A radial fan cools a vacuum pump. Without a wall in front of its blades, the air would slip back to the intake side. Positions are (x, y) from the shaft axis, y up.
- The fan turns at 1,400 rpm and moves about 20 L/s. Its blades lie between 96 and 164 mm diameter, and their open edges are 1.5 mm from the joint between two aluminium castings. A 46 mm sleeve fills the centre.
- The wall sits in that joint. The space for it is 1 mm, and the joint must stay parallel because it aligns the motor.
- The motor-side casting is 216 mm wide, from y = −99 to 143, and tapers to about 0.5 mm less all round at the joint. Its top falls 1° from the middle to each side and ends in 11 mm corners. The pump-side casting is 213.6 mm wide, and 1.2 mm covers bring its sides out to 216 mm.
- Four M8 screws cross the joint at (±95, −83) and (±95, 126), and two 6 mm dowels at (±80, 132).
- Workshop air, sometimes damp. 600 a year.

A flat sheet clamped in the joint needs no screws or brackets of its own. Rolled sheet is even in thickness, so the joint stays parallel. I take 1 mm galvanised steel and cut it by laser; the zinc does the work of paint, which would add an uneven layer between the castings.

The eye is 110 mm. Less the sleeve, that leaves 7,840 mm² for 20 L/s, so the air enters at only 2.6 m/s. The sheet then covers the blades from 110 mm outward, over most of their length, and the 1.5 mm gap leaves little room for air to slip back.

Outside, the sheet stops about 1 mm short of the motor-side casting's edge and about 1.5 mm inside the covers' outer faces, so no sharp rim stands out. The screw holes are 9 mm and the dowel holes 6.6 mm: the dowels align the castings, and the sheet must not interfere.

CAD program (CadQuery, mm):

```python
"""Fan shroud."""

import math
import cadquery as cq

DRAFT = 1  # castings fall away from their parting
CLEAR = {3: 3.4, 4: 4.5, 5: 5.5, 6: 6.6, 8: 9}
FOOT_H = 10
RAIL_H = 25
AXIS_Z = 135
BOTTOM, TOP, HALF_W, CORNER_R = FOOT_H + RAIL_H - AXIS_Z, 143, 108, 11
SCREWS_Y, SCREWS_Z = (-95, 95), (-83, 23.5, 126)
CASE_DOWELS = [(-80, 132), (80, 132)]  # through the joint
SHROUD_T = 1
BRACKET_SCREWS = [(y, z) for y in SCREWS_Y for z in SCREWS_Z[::2]]
SHROUD_EYE = 110


def bracket_edge(inset=0):
    """The motor-side casting's outline with its crowned top, drawn in by inset."""
    half, low, high = HALF_W - inset, BOTTOM + 1 + inset, TOP - inset
    shoulder = high - half * math.tan(math.radians(DRAFT))
    corners = [(-half, low), (half, low), (half, shoulder), (0, high), (-half, shoulder)]
    return (
        cq.Sketch()
        .polygon(corners + corners[:1])
        .vertices(">>Y[-2]")
        .fillet(CORNER_R - inset)
        .reset()
    )


shroud = (
    cq.Workplane("XY")
    .placeSketch(bracket_edge(1.5))
    .extrude(SHROUD_T)
    .faces(">Z")
    .workplane(origin=(0, 0, 0))
    .pushPoints([(0, 0)])
    .hole(SHROUD_EYE)
    .pushPoints(BRACKET_SCREWS)
    .hole(CLEAR[8])
    .pushPoints(CASE_DOWELS)
    .hole(CLEAR[6])
)

result = shroud
```
